The leg of a welded steel stand is a square tube, 36 × 36 mm inside with 2 mm inner corner radii, open at its lower end. This piece closes that end and holds a levelling foot on the tube's axis. The foot's M16 stem reaches 30 mm into the leg, and a lock nut 24 mm across flats tightens against the end from below. One foot may carry 1,100 N on an uneven floor. There are four legs to a stand, so 800 pieces are needed each year, for dry indoor use.

I need a full M16 thread in something that welds to a mild steel tube. A 16 mm thick S235 block gives a thread as long as its diameter, so 1,100 N is a light load. Its outline is laser-cut and the hole then tapped.

The tube's inside varies a little, so the block is 35.5 mm square, 0.5 mm under the opening. Centred by eye, it would put the foot anywhere in that play. Instead the block is pushed into one corner of the tube for welding, and its hole is set 0.25 mm off the block's middle both ways. That brings the thread back onto the leg's axis, but only if the right corner of the block goes in: the one whose two sides lie 18 mm from the hole's axis, not 17.5 mm. By eye the four corners look alike, and a wrong one puts the thread up to 0.5 mm off each way, or 0.7 mm in all. So a dot 2 mm across and 0.5 mm deep marks the right corner on the block's lower face, 5 mm in from both of those sides and clear of the lock nut. The laser burns it in the same run as the outline: to punch it by hand, someone would first have to find the corner by that same 0.5 mm. The corners have a 3 mm radius, so they clear the tube's 2 mm inner radii and the flat sides touch first.

The part in FreeCAD (millimetres):

```python
"""Leg plug."""

import FreeCAD as App
import Part
from FreeCAD import Vector

TUBE = 40
TUBE_WALL = 2
PLUG_T = 16
PLUG_PLAY = 0.5
MARK_D, MARK_DEPTH, MARK_IN = 2, 0.5, 5

size = TUBE - 2 * TUBE_WALL - PLUG_PLAY
corner = PLUG_PLAY / 2 - size / 2
part = Part.makeBox(size, size, PLUG_T, Vector(corner, corner, 0))  # lies in one corner of the tube for welding
part = part.makeFillet(3, [e for e in part.Edges if e.BoundBox.ZLength > PLUG_T / 2])

part = part.cut(Part.makeCylinder(16 / 2, PLUG_T + 2, Vector(0, 0, -1)))  # M16

mark = TUBE / 2 - TUBE_WALL - MARK_IN  # laser-burnt dot: this corner goes into the tube's corner
part = part.cut(Part.makeCylinder(MARK_D / 2, MARK_DEPTH, Vector(mark, mark, 0)))

result = part
Part.show(result)
```
